A tray with a glass sample slides by hand into a turning stage in vacuum. It needs a guide on each side, preferably the same part turned round.

From the turning axis and the tray's underside when home:
- Tray: 76 wide, 4 thick, open in the middle out to 26.5. It slides in 0.5 lower than its home height. Vapour comes from 300 below, 45 off the axis, and mustn't be shaded.
- Stage plate: underside 4.2 up, 13 thick, with holes for M4 screws from above, 44 to the side, 28 in front and behind.
- Spring plungers that lift the tray at the end: press-in, 4 across, 5 long, rims 0.7 down (one 0.5), about 4 N each. On the right they stand at 35.8 to the side and 24 in front, and at 32 to the side and 24 behind. The left is the same turned by 180°.
- A shutter swings 8 below.

Two per machine makes 60 a year.

An L-shaped section does the guiding: a ledge carries the tray and a wall keeps it straight. It is milled from 304 flat bar, 72 long, which suits vacuum and holds threads well.

The ledge lies 0.5 under the tray's home height, so the tray slides in low and only the plungers raise it. The wall starts 38.1 from the axis, 0.1 clear of the tray. The ledge reaches in to 28.5: that supports 9.5 of the tray's edge and stays 2 outside its opening, out of the slanting vapour's way.

The underside is 5.7 down, deep enough for the plungers' full 5 mm, and still 2.3 above the shutter. The wall is 11.9 wide, with room for the two M4 threads, and rises to the stage plate.

All holes go right through, so they trap no gas. Turned by 180°, the same part fits the other side.

The model, in CadQuery:

```python
"""Tray rail."""

import cadquery as cq

SIDES = (-1, 1)
TRAY_Z = 1106
TRAY_W = 76
TRAY_T = 4
STAGE_Z = TRAY_Z + TRAY_T + 0.2
STAGE_HOLES = (88, 56)
TRAY_PLAY = 0.2
TRAY_LIFT = 0.5
PLUNGER_D = 4
PLUNGER_L = 5
RAIL_PLUNGERS = [(35.8, -24), (32, 24)]
DETENT_DEEP = 0.2

PLUNGER_Z = -TRAY_LIFT - DETENT_DEEP

foot, top = PLUNGER_Z - PLUNGER_L, STAGE_Z - TRAY_Z
wall = (TRAY_W + TRAY_PLAY) / 2
stage_points = [(STAGE_HOLES[0] / 2, s * STAGE_HOLES[1] / 2) for s in SIDES]

rail = (
    cq.Workplane("XZ")
    .polyline([
        (28.5, foot),
        (50, foot),
        (50, top),
        (wall, top),
        (wall, -TRAY_LIFT),
        (28.5, -TRAY_LIFT),
    ])
    .close()
    .extrude(36, both=True)
)
holes = (
    cq.Workplane("XY", origin=(0, 0, foot))
    .pushPoints(stage_points)
    .circle(4 / 2)
    .extrude(top - foot)
    .pushPoints(RAIL_PLUNGERS)
    .circle(PLUNGER_D / 2)
    .extrude(top - foot)
)

result = rail.cut(holes)
```
